A robot's laser scanner looks out through a slot in the round drum that covers its base. The slot must be closed against splashes and cleaning cloths without blinding the scanner, and the works behind it shouldn't show.

1. The drum's inside radius is 278 mm. The slot is 14 mm high and runs 71° to each side of the front.
2. The scanner uses infrared light, in a level plane at the slot's mid-height.
3. The window is fixed to the inside of the drum before the drum is lowered over a chassis plate of 268 mm radius.
4. The outside is wiped with disinfectant every day.
5. 25 a year.

Black infrared acrylic meets both optical wishes: it passes the scanner's light and looks opaque to the eye.

The window is one strip, so no joint crosses the view. It is 2 mm thick and 32 mm high, which gives a 9 mm bonding land above and below the slot. It runs 74° to each side, 3° past the slot's ends, or about 15 mm of land there.

The strip is cut flat, about 715 mm long, and bent hot over a form to a 278 mm outside radius. Sprung in cold it would pull on its bond for good, and acrylic under lasting stress tends to craze when it is wiped with disinfectant. Its inner face lies at 276 mm, so the chassis plate passes with 8 mm to spare.

The part in CadQuery (millimetres):

```python
"""Scanner window. The drum's axis is z and the strip's lower edge lies on z = 0, so the scanner's plane is z = 16.
The strip starts at the x axis and runs 148 degrees towards +y; the robot's front is at its middle, 74 degrees round."""

import cadquery as cq

DRUM_R = 280
DRUM_T = 2
WINDOW_T = 2  # infrared window behind the slot
WINDOW_H = 32
WINDOW_ANGLE = 74
inner = DRUM_R - DRUM_T - WINDOW_T
outer = DRUM_R - DRUM_T
z0 = 0
z1 = WINDOW_H
angle = 2 * WINDOW_ANGLE

ring = (
    cq.Workplane("XZ")
    .moveTo((inner + outer) / 2, (z0 + z1) / 2)
    .rect(outer - inner, z1 - z0)
    .revolve(angle, (0, 0, 0), (0, 1, 0))
)

result = ring
```
